Base plate of a robot's body. Origin: centre of its underside, y rearward, mirrored in x.

From below: posts, M5, at (126, -167.3), (154, -184.7), (130.5, 107.7), (161.5, 154.3), with a 42 x 13 cable way at (146, 131) pointing at (0, -89); pan, M4, at (55, -185), (165, -30), (45, 192).

On top: frame tubes, M5, at (100, -95 and 148); standoffs, M4, at (140, -50), (72, 188); computer, M4, at (67, 13 and 103); speakers, M4, at (166, 30 and 114).

In front: two 3.5 mm screws at x 46, 27 up, locate the front shell's bosses at y = -217. A range sensor (42 x 10, M3 at x ±16, with a 4.5 x 4 socket standing 5 out of the middle of its back) has its back centred at y -210.8, 41.2 up, facing forward and 30 degrees upward.

Load: 200 N of body and payload, plus 150 N at (160, 214). Room 410 x 460. 1,500 yearly, indoors.

One plate should hold all of this, including the two things in front that stand up from it. Laser-cut 5052-H32 of 2.66 mm does that and bends without cracking.

The outline is 370 mm wide with the rear corners cut off. In front, a flange 112 mm wide is bent up to 35 mm. Its two holes are only 4.0 for the 3.5 mm screws, because they locate the shell. From the middle of this flange a 46 mm tongue is cut free, with a relief slot on each side, and bent back 30 degrees. It gives the sensor its angle without a separate bracket.

Frame, pan, computer and speakers screw into pressed-in nuts, as their screws come from one side only. The posts and standoffs have threads of their own and get clearance holes. Windows between the fixings save weight.

The model, in CadQuery:

```python
"""Body floor."""

import math
import cadquery as cq

SIDES = (1, -1)
PLATE = 2.66
CLEAR = {2.2: 2.6, 2.9: 3.4, 3: 3.4, 3.5: 4, 4: 4.5, 5: 5.5}  # clearance holes by screw size
CLINCH = {3: (4.2, 6.3, 1.5), 4: (5.4, 7.9, 2), 5: (6.4, 8.7, 2)}  # self-clinching nuts: hole, body, height
WHEEL_D = 130
AXLE_Z = WHEEL_D / 2
AXLE_FLATS = 12
TRAVEL = 10
BUFFER_H = 4
SQUEEZE = 0.3
CARRIER_Z = AXLE_Z - AXLE_FLATS / 2 + SQUEEZE
BUSH_FLANGE = (20, 1)
POST_L = 90
FLOOR_TOP = CARRIER_Z - BUSH_FLANGE[1] - TRAVEL - BUFFER_H
DECK_Z = FLOOR_TOP + POST_L
DECK_TOP = DECK_Z + PLATE
LIDAR_Y = -89
FRONT_POST_AT = (140, -176)
FRONT_PORTS = 33
REAR_POST_AT = (146, 131)
REAR_PORTS = 56
DUCT_MOUTH = (42, 13)  # the cable ways
SLOT_POST_L = 51
BODY_Z = DECK_TOP + SLOT_POST_L
PAN_SCREWS = [(s * x, y) for x, y in ((55, -185), (165, -30), (45, 192)) for s in SIDES]
VENT_Y = 72
SHELF_POSTS = [(s * x, y) for x, y in ((140, -50), (72, 188)) for s in SIDES]
TUBE_X = 100
SILL_BOLTS = (-95, 148)
SENSOR_HOLES = 32
CHIN_SCREWS = 46
CHIN_SCREW_Z = 215
CHIN_Y = -217
CHIN_BEND_Z, SENSOR_TILT, SENSOR_RUN, SENSOR_FLANGE = 217, 30, 11, (46, 18)  # the range sensor looks forward and up, through a slot in the front shell
COMPUTER_Y = 58
COMPUTER_HOLES = [(s * 67, e * 45) for s in SIDES for e in SIDES]
SPEAKER_X = 166
SPEAKER_HOLES = 84
SPEAKER_MOUNTS = [(0, e * SPEAKER_HOLES / 2) for e in SIDES]


def blade(centre, side):
    """The place of a post, its long side pointing at (0, LIDAR_Y)."""
    x, y = side * centre[0], centre[1]
    return cq.Location((x, y, 0), (0, 0, 1), math.degrees(math.atan2(y - LIDAR_Y, x)))


FRONT_POSTS, REAR_POSTS = ([blade(centre, s) for s in SIDES] for centre in (FRONT_POST_AT, REAR_POST_AT))
PORTS = [
    (post * cq.Location((e * pitch / 2, 0, 0))).toTuple()[0][:2]
    for posts, pitch in ((FRONT_POSTS, FRONT_PORTS), (REAR_POSTS, REAR_PORTS))
    for post in posts
    for e in SIDES
]
UNIT_SCREWS = [(x, COMPUTER_Y + y) for x, y in COMPUTER_HOLES] + [(s * SPEAKER_X + x, VENT_Y + y) for s in SIDES for x, y in SPEAKER_MOUNTS]
SENSOR = cq.Location((0, CHIN_Y + 2 * PLATE, CHIN_BEND_Z), (1, 0, 0), 90 - SENSOR_TILT) * cq.Location((0, SENSOR_RUN, 2 * PLATE))  # z along the range sensor's view


def windows(*rows):
    """Openings that save weight, each with its twin on the other side: x, y, width, length."""
    return [
        cq.Workplane("XY", origin=(x, y, 0))
        .rect(width, length)
        .extrude(PLATE)
        .edges("|Z")
        .fillet(min(width, length, 36) / 3)
        for offset, y, width, length in rows
        for x in sorted({offset, -offset})
    ]


front, bend = CHIN_Y + 2 * PLATE, CHIN_BEND_Z - BODY_Z
seat = cq.Plane(cq.Location((0, 0, -BODY_Z)) * SENSOR)

floor = (
    cq.Workplane("XY")
    .polyline([(185, front), (185, 166), (80, 206), (-80, 206), (-185, 166), (-185, front)])
    .close()
    .extrude(PLATE)
)
floor = floor.edges("|Z").edges("not <Y").fillet(20)
floor = floor.edges("|Z").edges("<Y").fillet(50)

for places, diameter in (
    (PORTS, CLEAR[5]),
    (PAN_SCREWS + UNIT_SCREWS, CLINCH[4][0]),
    ([(s * TUBE_X, y) for s in SIDES for y in SILL_BOLTS], CLINCH[5][0]),
    (SHELF_POSTS, CLEAR[4]),
):
    floor = floor.cut(cq.Workplane("XY").pushPoints(places).circle(diameter / 2).extrude(PLATE))
for post in REAR_POSTS:
    floor = floor.cut(cq.Workplane(cq.Plane(post)).slot2D(*DUCT_MOUTH).extrude(PLATE))
for window in windows(
    (0, -94, 150, 152),
    (0, COMPUTER_Y, 96, 100),
    (0, 152, 130, 44),
    (146, -105, 46, 76),
    (114, 26, 64, 124),
):
    floor = floor.cut(window)

# the chin, a flange bent up from the front edge
chin_top = CHIN_SCREW_Z + 8 - BODY_Z
diagonal = math.sqrt(0.5)
chin = (
    cq.Workplane("YZ")
    .moveTo(front, 0)
    .threePointArc((front - 2 * PLATE * diagonal, 2 * PLATE * (1 - diagonal)), (CHIN_Y, 2 * PLATE))
    .lineTo(CHIN_Y, chin_top)
    .lineTo(CHIN_Y + PLATE, chin_top)
    .lineTo(CHIN_Y + PLATE, 2 * PLATE)
    .threePointArc((front - PLATE * diagonal, PLATE * (2 - diagonal)), (front, PLATE))
    .close()
    .extrude(CHIN_SCREWS + 10, both=True)
)
chin_face = cq.Workplane("XZ", origin=(0, CHIN_Y, 0))
chin_holes = (
    chin_face.pushPoints([(s * CHIN_SCREWS, CHIN_SCREW_Z - BODY_Z) for s in SIDES])
    .circle(CLEAR[3.5] / 2)
    .extrude(-PLATE)
)
# the sensor's tongue is cut free, with a relief on each side
gap = cq.Workplane("XZ", origin=(0, CHIN_Y, bend + 4)).rect(SENSOR_FLANGE[0] + 3, 8).extrude(-PLATE)
reliefs = (
    cq.Workplane("XZ", origin=(0, CHIN_Y, bend + 4))
    .pushPoints([(s * (SENSOR_FLANGE[0] + 3) / 2, 0) for s in SIDES])
    .slot2D(16, 3, 90)
    .extrude(-PLATE)
)
floor = floor.union(chin).cut(chin_holes).cut(gap).cut(reliefs)

# and bent back
tongue_bend = (
    cq.Workplane("XY", origin=(0, front, bend))
    .moveTo(0, -1.5 * PLATE)
    .rect(SENSOR_FLANGE[0], PLATE)
    .revolve(SENSOR_TILT, (0, 0, 0), (-1, 0, 0))
)
tongue = (
    cq.Workplane(seat)
    .moveTo(0, SENSOR_FLANGE[1] / 2 - SENSOR_RUN)
    .rect(*SENSOR_FLANGE)
    .pushPoints([(0, 0)])
    .circle(7 / 2)
    .pushPoints([(s * SENSOR_HOLES / 2, 0) for s in SIDES])
    .circle(CLEAR[3] / 2)
    .extrude(-PLATE)
)
floor = floor.union(tongue_bend).union(tongue)

result = floor
```
